A track idler sits in a U-shaped fork of 6 mm steel plate, and the fork's two rear corners need stiffening from above. There is one fork a side, so 600 a year.

Datum: the middle of the fork's rear outer face, at its top edge. The fork is 84 mm wide outside and 72 mm inside, with corners of 14 mm outside radius. Its arms run forward from there. A 40 mm square stem holds it from behind, centred.

Each arm is pushed rearward with up to 1.85 kN along its middle, 39 mm from the centre line. The idler's disc, 12 mm thick on the centre line, comes within 58 mm of the datum. Track horns pass 30 mm above the top edge. Expect mud and stones.

The push on each arm bends the corner with 1,850 × (39 - 20) = 35 N m, taking the stem's side as the support. A flat plate on the fork's top edge resists that in its own plane, where it is stiff. It is laser cut from 4 mm S235.

It is a U that follows the fork. Its outline lies 2 mm inside the fork's, with 12 mm corner radii to match the 14 mm ones. That leaves a ledge for the weld all round. Its legs run 56 mm forward and are 7 mm wide at the tips, over the 6 mm arms.

The rear web is 18 mm deep. Even if it took the whole moment alone, it would see 35,000 / (4 × 18² / 6) = 162 MPa, below yield. Inner corners of 24 mm radius spread the load, and the open middle leaves the disc free.

The model, in CadQuery:

```python
"""Fork gusset."""

import cadquery as cq

FORK_T = 6
FORK_HALF = 36
GUSSET_T = 4

half = FORK_HALF + FORK_T - 2

result = (
    cq.Workplane("XY")
    .polyline([
        (half, -2),
        (-half, -2),
        (-half, -56),
        (-half + 7, -56),
        (-half + 9, -20),
        (half - 9, -20),
        (half - 7, -56),
        (half, -56),
    ])
    .close()
    .extrude(GUSSET_T)
    .edges("|Z").edges(">>Y[-2]").fillet(24)
    .edges("|Z").edges(">Y").fillet(12)
)
```
